- Holds a cash drawer's catch until a solenoid, a key or a finger turns it away. 1,000,000 cycles, greased; 30,000 a year.
- Datum: pivot centre, latched; y to the rear, z = 0 at the plate it slides on. The pivot is a 6 mm shoulder, 2.3 high.
- The catch's tooth, from (18.0, -41.0) to (20.7, -39.7), 2 mm thick, presses towards the pivot with 12 N.
- Clear of the tooth after 3.7 degrees, clockwise from above; full turn 7 degrees.
- Solenoid: a 3 mm cross pin at y = -34, z = 13.1, in a 3 mm slot, pulls towards -x near x = 2.
- Return spring: hooks on near (-8, -13), z = 8.7, pulls with 4 N towards (38, -47).
- Key crank: its end swings about x = 2, z = 22.4, at y = -56.5, to 17.5 mm either side. Towards -x it must release; towards +x, block.
- A finger must reach it from below, through a 22 x 7 opening centred at (0.5, -68), down to z = -12.

Five things act on one lever, at five heights. I stamp it from 2 mm 16MnCr5 in a progressive die, leave the nose for the tooth flat, and bend the other four contacts up or down from the same sheet. It is bent soft, then case hardened, because the nose slides under load a million times.

The tooth pushes through the pivot, so its 12 N doesn't try to open the pawl; only friction and the return spring resist release. The pivot hole is 6.3 mm.

The solenoid's ear stands in a notch of the arm, with a 3.6 mm hole. It is set 3.5 degrees askew, so that it lies square in the plunger's slot at half stroke.

For the key there are two blades. The left one's inner face is at x = -9.2, and the crank pushes it 6.3 mm; about 3.5 mm frees the tooth. The right one's is at 20.7, 1.2 mm beyond the crank's end, so the pawl can't lift when locked. A 10 mm wide tail bends down to z = -12.6 for the finger.

CAD program (FreeCAD, mm):

```python
"""Pawl."""

import FreeCAD as App
import Part
from FreeCAD import Vector

SHEET = 0.8
FOOT_H = 10
BASE_Z = FOOT_H + SHEET
DECK = BASE_Z + SHEET
LOCK_Z = 39
CRANK = 17.5
PLATE_T = 2
STANDOFF = 3
LEVER_R = 1.5 * PLATE_T  # inside the bends of catch and pawl
PLATE_Z = DECK + STANDOFF
LATCH_Z = PLATE_Z + PLATE_T
PAWL_AT = Vector(-2, 334, 0)
PAWL_LIFT = 7
KEY_THROW, LOCK_GAP = 6.3, 1.2  # the crank lifts the pawl's blade 2.8 further than it must
RIVET_D = 6
RIVET_PLAY = 0.3
PLUNGER_H = 13.1
EAR_ARM = 34
EAR_HOLE = 3.6
FORK_Y, TAIL_Y, HOOK_H = 275, 266, 7


def edge(x, y, heading):
    """Where a bend starts on a sheet's underside; the sheet runs on along the heading."""
    return App.Placement(Vector(x, y, 0), App.Rotation(Vector(0, 0, 1), heading - 90))


def flange(width, leg, t, r, neck, corner, angle=90, hole=None):
    """A neck, a bend and a leg, with a hole (diameter, way along the leg)."""
    centre = Vector(0, 0, t + r if angle > 0 else -r)
    axis = Vector(1 if angle > 0 else -1, 0, 0)
    profile = Part.Face(Part.makePolygon([
        Vector(-width / 2, 0, 0),
        Vector(width / 2, 0, 0),
        Vector(width / 2, 0, t),
        Vector(-width / 2, 0, t),
        Vector(-width / 2, 0, 0),
    ]))
    part = profile.revolve(centre, axis, abs(angle))
    part = part.fuse(Part.makeBox(width, neck, t, Vector(-width / 2, -neck, 0)))
    outline = Part.makeBox(width, leg, t, Vector(-width / 2, 0, 0))
    corners = [e for e in outline.Edges
               if abs(e.CenterOfMass.y - leg) < 1e-6 and abs(e.CenterOfMass.z - t / 2) < 1e-6]
    outline = outline.makeFillet(corner, corners)
    if hole:
        outline = outline.cut(Part.makeCylinder(hole[0] / 2, t, Vector(0, hole[1], 0)))
    outline.rotate(centre, axis, abs(angle))
    return part.fuse(outline)


PAWL_EAR = edge(-5, -13, 180)

bend, blade = PLATE_T + LEVER_R, 8
fork = FORK_Y + blade / 2 - PAWL_AT.y
middle = LEVER_R + PLATE_T / 2  # from the start of a bend to the middle of its leg
nose, tail = ((16.8, -41.4), (20.5, -39.6)), TAIL_Y - PAWL_AT.y + middle

points = [(-4, 0), (-4, -17.5), (8.2, -17.5), (8.2, -39.5), (-6, -39.5), (-6, tail + 0.5), (15, tail + 0.5), (15, -50), *nose,
          (17.5, -33), (17.5, -17), (5.8, 3.9)]
radii = [0.8, 1, 1, 1, 0.3, 1, 5, 0.8, 0.3, 5, 5]
outline = Part.makePolygon([Vector(x, y, 0) for x, y in points + points[:1]])
pawl = Part.Face(outline).extrude(Vector(0, 0, PLATE_T))
for (x, y), radius in zip(points[1:-1], radii):
    corner = Vector(x, y, PLATE_T / 2)
    nearest = min(pawl.Edges, key=lambda e: e.CenterOfMass.distanceToPoint(corner))
    pawl = pawl.makeFillet(radius, [nearest])
pawl = pawl.fuse(Part.makeCylinder(7, PLATE_T))
pawl = pawl.cut(Part.makeCylinder((RIVET_D + RIVET_PLAY) / 2, PLATE_T))

spring_ear = flange(6.4, HOOK_H, PLATE_T, LEVER_R, neck=2.5, corner=2, hole=(2, HOOK_H - 3.3))
spring_ear.Placement = PAWL_EAR
pawl = pawl.fuse(spring_ear)

plunger_ear = flange(EAR_HOLE + 2 * PLATE_T, PLUNGER_H - bend + 4, PLATE_T, LEVER_R, neck=3, corner=2, hole=(EAR_HOLE, PLUNGER_H - bend))
square = App.Placement(Vector(-PAWL_AT.x, -EAR_ARM, 0), App.Rotation(Vector(0, 0, 1), PAWL_LIFT / 2))  # lies square in the plunger's slot at half stroke
plunger_ear.Placement = square * edge(0, -middle, 90)
pawl = pawl.fuse(plunger_ear)

# The crank pushes the left blade to open, and blocks the right one to lock. If the drawer is shut
# with the key turned, the crank meets a blade's edge and gives way on its spring until the blade is clear.
fork_blade = flange(blade, LOCK_Z + 3.5 - LATCH_Z - bend, PLATE_T, LEVER_R, neck=3.5, corner=0.8)
fork_blade.Placement = edge(KEY_THROW - CRANK + LEVER_R - PAWL_AT.x, fork, 180)
pawl = pawl.fuse(fork_blade)
fork_blade.Placement = edge(CRANK + LOCK_GAP - LEVER_R - PAWL_AT.x, fork, 0)
pawl = pawl.fuse(fork_blade)

# emergency lever, through the base
lever = flange(10, LATCH_Z - LEVER_R - 4, PLATE_T, LEVER_R, neck=1, corner=3, angle=-90)
lever.Placement = edge(4, tail, 270)
pawl = pawl.fuse(lever)

result = pawl.removeSplitter()
Part.show(result)
```
